In a small peristaltic pump, two of these parts face each other on the motor shaft and hold three rollers that squeeze a tube against a round track. From the shaft's axis, the rollers sit at 14 mm radius, 120 degrees apart; each is acetal, 12 mm across and 14.6 mm long, and turns on a 4 x 18 mm steel pin. The shaft is 6 mm with a flat 2.5 mm from its axis. Floor and cover leave 20 mm of height, with the rollers centred in it. The flat starts 0.5 mm above the floor and runs to the shaft's end, 1.9 mm below the cover. The track's radius is 22.5 mm, and the 9.6 mm tube must go in and out with the rotor in place. Drive torque is 0.3 N m, 0.6 at peak, at 600 rpm. A pump takes two and an aircraft has four pumps, so 64,000 a year.

A round plate big enough to hold the pins would block the tube, so the plate is a rounded triangle. Its corners surround the pins with 2.2 mm of material. Its flats lie 11.2 mm from the axis, leaving 11.3 mm to the track, and the 9.6 mm tube feeds past them as the rotor is turned.

Both halves are one moulding. Each has a 2 mm plate and an 11 mm hub, 9.5 mm high overall, and the two meet hub to hub. That makes 19 mm in the 20 mm space and leaves the rollers 0.4 mm of end play.

The pin holes are 3.92 mm, a press fit, so the pins tie the halves together. The flatted bore is tight over its first 3 mm and a close fit beyond, so only that much scrapes as it is pressed on. The shaft ends 1.4 mm inside the half next to the cover, which therefore grips over 1.6 mm: 4.6 mm for the two.

That alone would be too little. Once the press fit has relaxed, the torque bears on one half of the flat, 1.66 mm wide, at a mean lever of 0.83 mm. At 0.6 N m, 4.6 mm would bear 600 / (0.83 x 1.66 x 4.6) = 95 MPa, and acetal yields at about 65. So the rest of the bore is a close fit without draft, 6.02 mm across and 2.51 mm from the axis to the flat. Then 17.6 mm of flat bear, at 600 / (0.83 x 1.66 x 17.6) = 25 MPa.

At the roller ends acetal runs on acetal, which wears faster than acetal on steel. The ends carry little thrust, but their wear is to be tested. Wear at the flat under 0.6 N m peaks is to be tested.

The part in CadQuery (millimetres):

```python
"""Roller carrier. Two of them meet hub to hub on the flatted shaft."""

import math
import cadquery as cq


def circle_of(count, r, start=0):
    return [(r * math.cos(a := math.radians(start + 360 * k / count)), r * math.sin(a)) for k in range(count)]


DRAFT = 1
TIGHT = 0.08
TUBE_Z = 13
ROLLER_PIN = 4
ROLLERS = circle_of(3, 14, 90)
CARRIER_Z, CARRIER_T, CARRIER_FLAT = 3.5, 2, 11.2
CARRIER_PLAN = circle_of(3, 2 * CARRIER_FLAT, 90)
PUMP_SHAFT = 6
PUMP_FLAT = 2.5


def flatted(d, flat):
    return cq.Sketch().circle(d / 2).push([(0, flat + d / 2)]).rect(d, d, mode="s").reset()


# the tube is fed in and out past its flats as the rotor turns
plan = cq.Sketch().polygon(CARRIER_PLAN + CARRIER_PLAN[:1]).vertices().fillet(4.2).reset()

plate = cq.Workplane("XY").placeSketch(plan).extrude(CARRIER_T, taper=2)
hub = cq.Workplane("XY").circle(11 / 2).extrude(TUBE_Z - CARRIER_Z, taper=DRAFT)
shaft_end = cq.Workplane("XY").placeSketch(flatted(PUMP_SHAFT - TIGHT, PUMP_FLAT - TIGHT / 2)).extrude(3)
shaft = (
    cq.Workplane("XY")
    .workplane(offset=3)
    .placeSketch(flatted(PUMP_SHAFT + 0.02, PUMP_FLAT + 0.01))
    .extrude(TUBE_Z)
)  # a close fit without draft, so that the whole flat bears
pins = cq.Workplane("XY").pushPoints(ROLLERS).circle((ROLLER_PIN - TIGHT) / 2).extrude(CARRIER_T)

carrier = plate.union(hub).cut(shaft_end).cut(shaft).cut(pins)

result = carrier
```
